- Cross frame in an aircraft's body, just behind the opening in which the wing sits. It keeps the thin shell in shape there.
- Datum: centre line, z up from the ground.
- Shell inside: about 120 wide, z 114 to 228, rounded. A seam strap 16 wide and 1 thick runs along the inside of the belly.
- From ahead, a lengthwise plate 3 thick ends here with two tabs 8 wide at x = ±14, underside z = 179.
- From behind, a shelf 3 thick ends here with two tabs 8 wide at x = ±18, underside z = 205. A satellite receiver 32 wide and 10 high must slide through onto it.
- Motor and tail leads pass near z = 147 to 158, and the receiver's lead near x = 28, z = 193.
- Load: a 0.8 kg tail, 0.54 m behind, at 3 g.
- Yearly need: 200.

The tail makes 24 N x 0.54 m = 13 N m in the shell, and the frame's task is to stop the shell from going oval under it. A flat ring does that, so I laser-cut it from 3 mm birch plywood, which glues well and weighs little.

The outline follows the shell with a 0.1 mm glue line, taken at the narrower face because the body tapers. A notch 16.2 mm wide lets the belly strap through.

The lower opening is 88 x 40 mm with 16 mm corners, for the motor and tail leads; about 15 mm of ring is left at each flank. A 76 x 13 mm slot at z = 193 passes the receiver's lead. The four tab slots are 8.2 x 3.2 mm, so the plates locate themselves while the glue sets. Over the shelf, and open to its two slots, a window 50 x 12 mm lets the receiver slide in after the body is closed. A bridge about 8 mm high, 6.5 mm at its ends, closes the ring above it.

CAD program (build123d, mm):

```python
"""Rear frame."""

import functools
import math
from bisect import bisect
from build123d import *

PLY = 3  # birch plywood of frames, decks and ribs
SLOT = 3.2  # slot that takes the plywood
BOND = 0.1  # epoxy line under a skin
PLAY = 0.2  # round a tab, tube or plug that is glued in
POD_WALL = 1.2
POD_ROWS = [  # y, half width, belly, back, fullness of the section
    (1, 6, 137, 149, 2), (10, 19, 127, 164, 2), (30, 32, 116, 186, 2.2), (65, 48, 105, 210, 2.4), (120, 62, 96, 229, 2.7),
    (180, 71, 91, 236, 2.9), (230, 74, 90, 236, 2.9), (340, 74, 90, 233, 2.9), (440, 74, 90, 232, 2.9), (490, 71, 90, 232, 2.9),
    (525, 65, 101, 231, 2.8), (560, 59, 120, 229, 2.7), (600, 46, 155, 226, 2.5), (640, 29, 180, 222, 2.3), (690, 15.5, 184.5, 215.5, 2)]
SEAM_STRAP_W = 16
SEAM_STRAP_T = 1
REAR_FRAME_Y = 546
SPINE_Z = 179
SPINE_TAB_X = 14
AERIAL_Z = 205
AERIAL_W = 44
GNSS = (32, 32, 10)
AERIAL_TAB_X = 18
TAB_W = 8


def smooth(xs, ys):
    """A curve through the points that never overshoots them."""
    rates = [(b - a) / (q - p) for p, q, a, b in zip(xs, xs[1:], ys, ys[1:])]
    slopes = [rates[0], *(2 * a * b / (a + b) if a * b > 0 else 0 for a, b in zip(rates, rates[1:])), rates[-1]]

    def curve(x):
        k = min(max(bisect(xs, x) - 1, 0), len(rates) - 1)
        h = xs[k + 1] - xs[k]
        t = (x - xs[k]) / h
        return (1 + 2 * t) * (1 - t) ** 2 * ys[k] + t * (1 - t) ** 2 * h * slopes[k] + t * t * (3 - 2 * t) * ys[k + 1] + t * t * (t - 1) * h * slopes[k + 1]
    return curve


def steps(a, b, count):
    return [a + (b - a) * k / count for k in range(count + 1)]


POD_CURVES = [smooth([math.sqrt(r[0]) for r in POD_ROWS], [r[i] for r in POD_ROWS]) for i in range(1, 5)]


@functools.cache
def pod_at(y, inset=0.0):
    """Half width, middle height, half height and fullness of the pod's section, so far inside the skin."""
    here, fore, aft = ([curve(math.sqrt(v)) for curve in POD_CURVES] for v in (y, y - 0.2, y + 0.2))
    w, low, high = (here[i] + way * inset * math.hypot(1, (aft[i] - fore[i]) / 0.4) for i, way in enumerate((-1, 1, -1)))
    return w, (low + high) / 2, (high - low) / 2, here[3]


def pod_arc(y, inset, start, end, count):
    """Points of the section, from one angle over the horizontal to the other."""
    w, mid, h, n = pod_at(y, inset)
    ways = [(math.cos(math.radians(a)), math.sin(math.radians(a))) for a in steps(start, end, count)]
    return [(w * c * (r := (abs(c) ** n + abs(s) ** n) ** (-1 / n)), y, mid + h * s * r) for c, s in ways]


def pod_z(x, y, side=1, inset=0.0):
    """Height of the back (side 1) or the belly (-1). Beyond the flank it runs on along its tangent."""
    w, mid, h, n = pod_at(y, inset)
    u = min(abs(x) / w, 0.96)
    rise = (1 - u ** n) ** (1 / n)
    return mid + side * h * (rise - (abs(x) / w - u) * (u / rise) ** (n - 1))


def frame_outline(y, wall=POD_WALL):
    """The pod's inside over the thickness of a frame at y: x across, y up."""
    rings = [pod_arc(y + v, wall + BOND, 0, 360, 36)[:-1] for v in (-PLY / 2, PLY / 2)]
    mid = pod_at(y)[1]
    points = [min(pair, key=lambda p: math.hypot(p[0], p[2] - mid)) for pair in zip(*rings)]
    return Face(Wire([Edge.make_spline([Vector(x, z) for x, _, z in points], periodic=True)]))


STRAP_DEPTHS = (POD_WALL + BOND, POD_WALL + BOND + SEAM_STRAP_T)


def strap_notch(y, side):
    """Where a seam strap passes the frame at y."""
    floor = min(side * pod_z(SEAM_STRAP_W / 2, y + v, side, STRAP_DEPTHS[1] + BOND) for v in (-PLY / 2, PLY / 2))
    with BuildSketch() as notch:
        with Locations((0, side * (floor + 5))):
            Rectangle(SEAM_STRAP_W + PLAY, 10)
    return notch.sketch


with BuildPart() as frame:
    with BuildSketch():
        add(frame_outline(REAR_FRAME_Y))
        add(strap_notch(REAR_FRAME_Y, -1), mode=Mode.SUBTRACT)
        with Locations((0, 152)):
            RectangleRounded(88, 40, 16, mode=Mode.SUBTRACT)
        with Locations((0, 193)):
            SlotOverall(76, 13, mode=Mode.SUBTRACT)
        with Locations(*[(way * x, z + PLY / 2) for way in (1, -1) for x, z in ((SPINE_TAB_X, SPINE_Z), (AERIAL_TAB_X, AERIAL_Z))]):
            Rectangle(TAB_W + PLAY, SLOT, mode=Mode.SUBTRACT)
        with Locations((0, AERIAL_Z + PLY)):
            Rectangle(AERIAL_W + 6, GNSS[2] + 2, align=(Align.CENTER, Align.MIN), mode=Mode.SUBTRACT)  # the satellite receiver slides in here
    extrude(amount=PLY / 2, both=True)

result = frame.part
```
